Users of our repeating pipette need a small table of dose against setting and tip size, always in view on the handle. It goes on the back of the grip, which is a half round of 12.5 mm radius. The free length runs from the foot's shoulder, 13.5 mm above the underside, to the first finger groove at 57 mm. Within it the grip has a recess for the chart, 0.2 mm deep and 0.2 mm larger than the chart on every side, with its middle 32.5 mm above the underside. The palm rubs over it all day, and it is wiped with warm water and isopropanol. It carries no load, but its edges must not catch a glove. We need 15,000 a year.

A printed film is enough here: nothing loads it, and the table can change without touching a mould. I choose 0.2 mm PET, which stands isopropanol and bends easily round a 12.5 mm radius. It is cut flat on a steel-rule die and stuck on.

It covers the full half round, about 39 mm measured along the curve, and is 35.5 mm high. That fits the 43 mm of free length with a margin at each end. The outer face is at 12.5 mm radius and the inner at 12.3 mm, so in a recess 0.2 mm deep it lies flush with the grip. The corners are rounded to 1.5 mm, because a sharp corner is where a film starts to peel.

The model, in FreeCAD:

```python
"""Dose chart, bent as it lies on the grip.

The origin is on the axis of the half round, at the chart's mid-height,
32.5 mm above the foot's underside. Z runs up the grip, +Y to its back.
"""

import FreeCAD as App
import Part
from FreeCAD import Vector

GRIP = (12.5, 17, 6, 14, 12.5)
CHART_H = 35.5
CHART_T = 0.2
thickness = CHART_T
margin = 0

r = GRIP[4] - CHART_T
base = Vector(0, 0, -CHART_H)
tube = Part.makeCylinder(r + thickness, 2 * CHART_H, base)
tube = tube.cut(Part.makeCylinder(r, 2 * CHART_H, base))
# Keep the cylinder seams on the -Y side, clear of the chart
tube = tube.rotated(Vector(0, 0, 0), Vector(0, 0, 1), -90)

# Rounded rectangle in YZ, running along X
outline = Part.makeBox(
    4 * r,
    2 * (r + margin),
    CHART_H + 2 * margin,
    Vector(-2 * r, -margin, -CHART_H / 2 - margin),
)
corners = [e for e in outline.Edges if e.BoundBox.XLength > r
           and e.BoundBox.YLength < 0.01 and e.BoundBox.ZLength < 0.01]
outline = outline.makeFillet(1.5, corners)

result = tube.common(outline).removeSplitter()
Part.show(result)
```
